A window-cleaning robot is lifted by a strap whose two ends pass through its plastic shell. This part frames one opening and carries the strap's pull into the shell. Depths are measured inward from the shell's outer face.

- Shell: 2 mm thick, with a window of 36.9 × 14.4 mm, corner radius 4.7 mm.
- Strap: 28 × 4.6 mm, passing square through the middle of the window. It must not chafe.
- Keeper: a flat steel plate, 58 × 15 mm, hooked to the strap's end. Its outward face lies 8.4 mm deep, and the strap pulls it outward.
- Keeper bosses: 6.2 mm across, 24.5 mm to each side of the middle.
- Load: 50 N, half of a 100 N pull on the strap.
- Seen and touched; used outdoors in damp air.
- 40,000 a year.

The pull arrives at the keeper and has to reach the inside of the shell, so the part is a rim, a flange and a collar in one piece. The collar runs down to the keeper. The flange overlaps the window by about 1.3 mm a side, and 50 N over its roughly 130 mm² presses the plastic with only 0.4 MPa.

Zinc die casting suits 40,000 small, visible parts and takes bright chrome, which also resists the damp. The gate sits on the hidden flange.

The slot is 30.1 × 7.6 mm at its throat, leaving about 1 mm beside the strap and 1.5 mm on its faces. It widens by 3° toward both ends, so the die's two cores meet at the throat. The rim stands 1.5 mm proud, with a 1.1 mm radius where hand and strap touch it. A 0.5 mm fillet strengthens the collar's root.

CAD program (CadQuery, mm):

```python
"""Surround. z points outward, and the shell's outer face is z = 64, so a depth in the brief is 64 - z. The z axis runs through the middle of the window."""

import math
import cadquery as cq

WALL = 2
RIB = 1.2
HUMP_Z = 64
CEILING = HUMP_Z - WALL
SURROUND_W, SURROUND_L, SURROUND_R, SURROUND_RIM, SURROUND_PROUD = 36.5, 14, 4.5, 3.2, 1.5
KEEPER_Z = 55.6


def lean(height, draft):
    return abs(height) * math.tan(math.radians(draft))


def block(w, l, root, tip, r, draft):
    """A drafted rib, pad or pocket along z: w by l at its root."""
    outline = cq.Sketch().rect(w, l).vertices().fillet(r)
    plane = cq.Plane((0, 0, root), (1, 0, 0), (0, 0, 1 if tip > root else -1))
    return cq.Workplane(plane).placeSketch(outline).extrude(abs(tip - root), taper=draft)


flange_z, top = CEILING - RIB, HUMP_Z + SURROUND_PROUD
slot_w, slot_l = SURROUND_W - 2 * SURROUND_RIM, SURROUND_L - 2 * SURROUND_RIM

surround = (
    block(SURROUND_W, SURROUND_L, CEILING, top, SURROUND_R, 2)
    .union(block(SURROUND_W + 3, SURROUND_L + 3, flange_z, CEILING, SURROUND_R + 1.5, 2))
    .union(block(slot_w + 3.2, slot_l + 3.2, flange_z, KEEPER_Z, 3.4, 2))
)

# the corner where the keeper meets the underside of the flange
surround = surround.edges(
    cq.selectors.BoxSelector(
        (-slot_w / 2 - 2, -slot_l / 2 - 2, flange_z - 0.1),
        (slot_w / 2 + 2, slot_l / 2 + 2, flange_z + 0.1),
    )
).fillet(0.5)

# the slot flares from the flange towards both ends
for end in (top, KEEPER_Z):
    flare = 2 * lean(end - flange_z, 3)
    surround = surround.cut(
        block(slot_w + flare, slot_l + flare, end, flange_z, 1.8 + flare / 2, 3)
    )

surround = surround.faces(">Z").edges().fillet(1.1)

result = surround
```
